Needed at 400,000 a year: the first compound gear in the wheel and brush gearboxes of a small floor robot.

It turns on a fixed 2 mm steel pin. Heights run from the motor's face. A 12-tooth PA6 pinion of module 0.5, shifted by +0.3, drives it from an axis 15 mm away, between heights 2.3 and 6.3. It drives a 48-tooth PA6 wheel of module 0.6, shifted by -0.3, whose axis is 18 mm away and whose teeth lie between 6.6 and 10.6. Pressure angle is 20 degrees. Thrust faces stand at 2.8 and 11.2. It runs at up to about 1,900 rpm in grease, and carries 0.028 N m when a wheel stalls.

The centre distances settle the teeth: 48 of module 0.5 to the motor and 12 of module 0.6 to the next wheel, a step of 4 to 1. Their shifts, -0.3 and +0.3, match the mates. Both mates are PA6, so I mould this one in acetal; unlike plastics wear each other less.

The wheel is 3 mm wide, at heights 3 to 6, inside the driving pinion's face. The small teeth run on to 11 and overlap the driven wheel at both ends. That leaves 0.2 mm of end play on each side.

At a stall the small teeth carry 0.028 / 0.0036 = 7.8 N. Over 4 mm of contact, with a form factor of 0.3, that is about 11 MPa, which is low for acetal.

Both faces of the wheel are dished by 0.6 mm, leaving a 1.8 mm web, so the rim cools evenly and stays round. The bore has 0.12 mm of play on the pin.

CAD program (CadQuery, mm):

```python
"""First gear. z = 0 is the wheel's face toward the motor, at height 3 from the motor's face; z runs away from the motor."""

import math
import cadquery as cq

WALL = 1.8
RUN = 0.12  # play of gears on their pins, and of shafts in their bushes
PINION_TEETH = 12
GEAR_TEETH = 48
MODULES = (0.5, 0.6, 0.7)
SHIFT, BACKLASH, PRESSURE_ANGLE = 0.3, 0.14, 20.0
FIRST_W = 3.0
FIRST_L = 8.0
GEAR_HUB_R = 5.5
PIN_D = 2.0


def tan(angle):
    return math.tan(math.radians(angle))


def polar(r, angle):
    return r * math.cos(math.radians(angle)), r * math.sin(math.radians(angle))


def tip_radius(module, teeth):
    return module * (teeth / 2 + 1 + (SHIFT if teeth == PINION_TEETH else -SHIFT))


def teeth_outline(module, teeth, z=0):
    """Involute teeth, the first on +x; the pinion is shifted out and its wheel in."""
    shift = SHIFT if teeth == PINION_TEETH else -SHIFT
    pitch, tip = module * teeth / 2, tip_radius(module, teeth)
    base, root = pitch * math.cos(math.radians(PRESSURE_ANGLE)), tip - 2.25 * module
    involute = lambda r: math.tan(a := math.acos(min(base / r, 1))) - a
    thickness = module * (math.pi / 2 + 2 * shift * tan(PRESSURE_ANGLE)) - BACKLASH / 2
    half = lambda r: math.degrees(thickness / (2 * pitch) + involute(pitch) - involute(r))
    radii = (root, (root + tip) / 2, tip)
    outline = cq.Workplane("XY", origin=(0, 0, z))
    for k in range(teeth):
        rise = [polar(r, 360 * k / teeth - half(r)) for r in radii]
        fall = [polar(r, 360 * k / teeth + half(r)) for r in reversed(radii)]
        outline = outline.lineTo(*rise[0]) if k else outline.moveTo(*rise[0])
        outline = outline.threePointArc(*rise[1:]).lineTo(*fall[0]).threePointArc(*fall[1:])
    return outline.close()


def dished(module, teeth, z, depth):
    """A ring cored out of a gear's face, between hub and rim."""
    rim = tip_radius(module, teeth) - 2.25 * module - 1.5
    return (
        cq.Workplane("XZ")
        .polyline([(GEAR_HUB_R, z), (rim, z), (rim - 0.3, z + depth), (GEAR_HUB_R + 0.3, z + depth)])
        .close()
        .revolve(360, (0, 0, 0), (0, 1, 0))
    )


stage = 0
width = FIRST_W
length = FIRST_L

depth = (width - WALL) / 2
bore_d = PIN_D + RUN

wheel = teeth_outline(MODULES[stage], GEAR_TEETH).extrude(width)
pinion = teeth_outline(MODULES[stage + 1], PINION_TEETH, width).extrude(length - width)

result = (
    wheel.union(pinion)
    .faces("<Z")
    .workplane(origin=(0, 0, 0))
    .cskHole(bore_d, bore_d + 2 * 0.3, 90)
    .cut(dished(MODULES[stage], GEAR_TEETH, 0, depth))
    .cut(dished(MODULES[stage], GEAR_TEETH, width, -depth))
)
```
